Link between the yaw and roll motors of a small camera gimbal under a drone's nose. Datum: yaw axis, y rearward, z = 0 at the yaw rotor's lower face.
- Yaw rotor: 13 mm, body 4.6 mm high above the datum, M1.4 holes at x ±4. Its shaft stands 1.5 mm below, 4.2 mm across.
- Roll motor: axis along y at z −18.6; its 13 mm stator ends at y 9.0, M1.4 holes at x ±4, 5.2 mm way for its lead.
- Yaw stop: a fixed lug, 1.4 mm wide at radius 10.3 behind the axis, comes down to z 2.4. Free to ±20°, stopped soon after.
- Roll stop: two 1.7 mm pegs circle the roll axis at radius 9.2 and reach y 10.2. Free to ±30°.
- Camera's yoke, on the roll rotor: its bar, 36 mm wide and 12 mm high, turns with the pegs between y 2.6 and 4.4.
- Camera: its corners sweep about 15 mm round an axis at y −8.5, z −18.6.
- Three cables, 3.0 mm side by side, are held at the back.
- A 10 N knock at the roll axis's height.
- 60,000 a year.

Between the two motors lies the camera's sweep, so the bracket can't drop straight down. It starts as a bowl of 11 mm radius round the yaw motor, then sweeps back and down to an upright plate behind the roll motor.

A knock puts 10 × 18.6 = 186 N mm on it. A hollow shell of glass-filled nylon, about 1.2 mm thick, is stiff and light for that. It is moulded with the core from above, one slide for the roll motor's seat and one for the back.

The core runs on down into the neck between bowl and plate, to z −9. If it ended with the bowl, at z −5.6, the neck would be solid and over 5 mm thick: it would sink, hold voids and cool slowly. The hollow leaves about 1.2 mm along the sloping underside and 1.9 mm under its floor. The neck's rear corners keep up to 2.5 mm, because the core must draw up past the rounder corners of the bowl. Blocks over the roll motor would only add to the lump, and the plate doesn't need them: where it leaves the neck it carries 10 × 7.7 = 77 N mm on 13.7 × 1.8 mm, about 10 N/mm².

The yaw rotor stands on two 4.6 mm studs in the bowl, and its screws enter from below. A notch 9.8 mm wide in the bowl's rear rim lets the fixed lug swing to about 23°. The upright plate is hardly wider than the roll motor, and the pegs meet its flanks at about 34°, so it needs no separate roll stop.

On the back, two ribs 3.3 mm apart take the three cables.

CAD program (build123d, mm):

```python
"""Yaw bracket, in the aircraft's coordinates: the brief's datum lies at y = -47.5, z = 34.4."""

import math
from functools import cache
from build123d import *

wall = 1.2
draft = 0.7
play = 0.1  # round a piece that is let into another
yaw_y = -47.5
lens_z = 15.8
gimbal_motor_d = 13
gimbal_motor_h = 4.6
gimbal_holes = 4
stub_d = 4.2
stub_h = 1.5
yaw_face, roll_face, lead_way = 34.4, -43.1, 5.2  # faces of the rotors, and the hole behind each stator for its lead and plug
cable_clip = (3.3, 20.5, 24)
yaw_notch = (4.9, 36.3)
bowl_top, bowl_r = 38.6, 11
bowl_rows = [(34, -58.3, 10.9, 10.5, 8), (32.5, -55.6, 10.2, 9.6, 7), (31, -52.4, 9.3, 8.6, 5.5), (29, -48, 8.2, 7, 3.5),
             (27, -44, 7.5, 4.5, 2), (25, -41.2, 7.1, 2.6, 1.2), (23.5, -39.8, 7, 1.6, 0.9)]  # z, front, half width, front and rear radius


def slope(degrees):
    return math.tan(math.radians(degrees))


def outline(corners, inset=0.0, on=Plane.XY):
    """A face within the corners (x, y, radius), its sides moved in by inset: one figure, or one a side."""
    count, spots = len(corners), [Vector(c[0], c[1]) for c in corners]
    insets = inset if isinstance(inset, list) else [inset] * count
    hand = math.copysign(1, sum(spots[k - 1].cross(spots[k]).Z for k in range(count)))
    ways = [(spots[(k + 1) % count] - spots[k]).normalized() for k in range(count)]
    bends = []
    for k, corner in enumerate(corners):
        a, b = ways[k - 1], ways[k]
        turn = a.cross(b).Z
        at = spots[k] + (b * insets[k - 1] - a * insets[k]) * (hand / turn)
        if len(corner) < 3:
            bends.append((at, None, at))
            continue
        r = max(corner[2] - math.copysign(1, turn * hand) * (insets[k - 1] + insets[k]) / 2, 0.2)
        half = math.acos(a.dot(b)) / 2
        bends.append((at - a * r * math.tan(half), at + (b - a).normalized() * r * (1 / math.cos(half) - 1), at + b * r * math.tan(half)))
    edges = []
    for k, (start, middle, end) in enumerate(bends):
        edges += [Edge.make_three_point_arc(start, middle, end)] if middle is not None else []
        edges.append(Edge.make_line(end, bends[(k + 1) % count][0]))
    return on * Face(Wire(edges))


def whole(half):
    """The corners of a symmetric outline from those of its half."""
    return [*half, *[(-x, *rest) for x, *rest in reversed(half)]]


def pair(*places):
    return [(side * x, *rest) for x, *rest in places for side in (1, -1)]


def oblong(width, height, r=0, at=(0, 0)):
    return [(at[0] + i * width / 2, at[1] + j * height / 2, *([r] if r else [])) for i, j in ((1, -1), (1, 1), (-1, 1), (-1, -1))]


FRONT, SIDE = Plane.XZ, Plane.YZ  # sketches (x, z) with depth along -y, and (y, z) with depth along +x
CUT, KEEP = Mode.SUBTRACT, Mode.INTERSECT


def taper(corners, start, end, inset=0.0, lean=draft, on=Plane.XY, mode=Mode.ADD):
    """A drafted extrusion: full size at start, narrower toward end."""
    return loft([outline(corners, inset, on.offset(start)), outline(corners, inset + abs(end - start) * slope(lean), on.offset(end))], ruled=True, mode=mode)


def across(corners, start=-60, end=60, inset=0.0, on=SIDE, mode=Mode.ADD):
    """A straight extrusion of a profile."""
    return extrude(outline(corners, inset, on.offset(start)), end - start, dir=on.z_dir, mode=mode)


def pegs(places, d, start, end, lean=draft, on=Plane.XY, mode=Mode.ADD):
    """Round bosses or holes: diameter d at end, wider toward start."""
    h, way = abs(end - start), on.z_dir * math.copysign(1, end - start)
    bases = [Plane(on.from_local_coords((x, y, start)), x_dir=on.x_dir, z_dir=way) for x, y, *_ in places]
    return add([Solid.make_cone(d / 2 + h * slope(lean), d / 2, h, b) if lean else Solid.make_cylinder(d / 2, h, b) for b in bases], mode=mode)


def bowl_section(z, front, half, front_r, rear_r, inset=0.0):
    back = yaw_y + bowl_r - (bowl_top - z) * slope(0.6)
    return outline(whole([(half, front, front_r), (half, back, rear_r)]), inset, Plane.XY.offset(z))


def bowl_room(more=0.0):
    back = yaw_y + bowl_r
    rows = [(bowl_top, yaw_y - bowl_r + wall, bowl_r - wall, 9.4, 6.9, wall), (34.6, -57, 9.6, 9.2, 6.7, wall + 0.1), (32.4, -52.4, 8, 7.2, 5.2, wall + 0.2), (28.8, -44.8, 6.4, 3.7, 2.8, wall + 0.4),
            (27, -41.7, 5.6, 1.7, 1.5, wall + 0.55), (25.4, -39.9, 5.1, 0.6, 0.7, wall + 0.65)]  # down into the neck; each row lies within the one above, so that the core draws upward
    with BuildPart() as room:
        loft([outline(whole([(half, front, front_r), (half, back - rear, rear_r)]), -more, Plane.XY.offset(z - more * (z < 30))) for z, front, half, front_r, rear_r, rear in rows], ruled=True)
    return room.part


def bowl_notch(mode=Mode.ADD):
    """Room in the rear rim for the fixed lug of the yaw stop."""
    half, floor = yaw_notch
    return across(whole([(half, floor, 0.3), (half + 0.1, bowl_top + 1)]), 35, 39.2, on=FRONT, mode=mode)


@cache
def make_yaw_bracket():
    """A bowl round the yaw motor that sweeps back and down to the plate of the roll motor."""
    z, front, half, front_r, rear_r = bowl_rows[0]
    seat, back = roll_face + gimbal_motor_h, yaw_y + bowl_r
    lip, studs = (bowl_top, yaw_y - bowl_r, bowl_r, front_r + 0.1, rear_r + 0.1), pair((gimbal_holes, yaw_y))
    with BuildPart() as bracket:
        loft([bowl_section(*row) for row in bowl_rows])
        loft([bowl_section(*lip), bowl_section(*bowl_rows[0])], ruled=True)
        with BuildPart():
            across(whole([(gimbal_motor_d / 2 + 0.1, lens_z - gimbal_motor_d / 2, 6.2), (gimbal_motor_d / 2 + 0.35, 24.2)]), 36, -seat, on=FRONT)
            taper(whole([(gimbal_motor_d / 2 + 0.4, -45), (gimbal_motor_d / 2 + 0.4, back - 0.18, bowl_rows[-1][4] + 0.1)]), 24.2, 5, lean=0.6, mode=KEEP)
        width, bottom, top = cable_clip
        for at in pair((width / 2 + 0.5, (bottom + top) / 2)):  # the three cables are bonded between these ribs
            taper(oblong(1, top - bottom, 0.3, at), -back + 0.6, -back - 1.1, on=FRONT)
        with BuildPart(mode=CUT):
            add(bowl_room())
            pegs(studs, 4.6, 26, yaw_face, lean=1, mode=CUT)
        pegs(studs, 2.9, 26, yaw_face - wall, lean=1, mode=CUT)
        pegs(studs, 1.5, 30, yaw_face, lean=0, mode=CUT)
        pegs([(0, yaw_y)], stub_d + 2 * play, yaw_face, yaw_face - stub_h - 0.2, lean=0, mode=CUT)
        pegs(pair((gimbal_holes, lens_z)), 1.5, 40, 34, lean=0, on=FRONT, mode=CUT)
        pegs([(0, lens_z)], lead_way, 40, 34, lean=0, on=FRONT, mode=CUT)
        across(oblong(2 * gimbal_holes + 2.8, 2.8, 1.3, (0, lens_z)), 34, -seat - wall, on=FRONT, mode=CUT)  # sinks the roll motor's screws
        bowl_notch(mode=CUT)
    return bracket.part


result = make_yaw_bracket()
```
